In a power switch, a cam 6 mm thick pushes a contact carrier 50 mm to and fro. This part is one of two equal pieces, one on each side of the cam, that join the cam's two rollers to the carrier.

Everything is measured from the closing roller's axis, along the travel. The opening roller's axis is at −122 mm. Both turn on 6 mm dowels. The carrier's tongue is 6.6 mm thick and starts at +16 mm; it takes 6 mm dowels at +31 and +50 mm. The shaft passes between the rollers at −36 mm when open and −86 mm when closed, in a round spacer of 27 mm. That spacer has to guide the yoke.

The carrier end enters a gate 40.6 high and 16.3 mm wide. At a motor stall the cam drives the yoke with 2.3 kN, and presses a roller with 3 kN. 800 a year.

The load runs in the plane of the plate, so flat steel does the work: S700MC, 3 mm thick, laser cut and zinc plated. Two plates with the 6.6 mm tongue between them make 12.6 mm, which passes the 16.3 mm gate and leaves the 6 mm cam 0.3 mm a side.

The plate is 40 mm high to suit the gate. A slot 27.4 mm wide lets it slide along the 27 mm spacer, and its length allows the 50 mm of travel plus 0.2 mm.

At a stall the roller also pushes sideways, and presses one strip beside the slot against the spacer with about 1 kN a plate. That bends it with 1000 × 50/8/20 = 310 MPa. Normal work gives a third of that. Plain S235 yields at 235 MPa, so a stall could leave it bent. S700MC yields at 700 MPa, and holds a stall even if the strip's ends give and the stress doubles, to 1000 × 50/4/20 = 625 MPa.

The slot is milled and the four dowel holes are reamed in one set-up, because the roller spacing decides the play on the cam.

The model, in CadQuery:

```python
"""Cam yoke. About the closing roller. Two plates straddle the cam and slide on the shaft's spacers."""

import cadquery as cq

STROKE = 50
CARRIER_H = 40
CAM_R = 36
SPACER_D = 27
ROLLER_XS, TONGUE, TONGUE_PINS, YOKE_PIN_D = (0, -2 * CAM_R - STROKE), (16, 62), (31, 50), 6  # along the yoke
YOKE_T = 3  # S700MC: at a stall the spacer bends a strip beside the slot
PRESS = 0.02

x_min, x_max = ROLLER_XS[1] - 12, TONGUE[1]

result = (
    cq.Workplane("XY")
    .center((x_min + x_max) / 2, 0)
    .rect(x_max - x_min, CARRIER_H)
    .extrude(YOKE_T)
    .edges("|Z")
    .fillet(4)
    .faces(">Z")
    .workplane(origin=(0, 0, 0))
    .pushPoints([(ROLLER_XS[1] / 2, 0)])
    .slot2D(STROKE + 0.2 + SPACER_D + 0.4, SPACER_D + 0.4)
    .cutThruAll()
    .pushPoints([(x, 0) for x in ROLLER_XS + TONGUE_PINS])
    .hole(YOKE_PIN_D - PRESS)
)
```
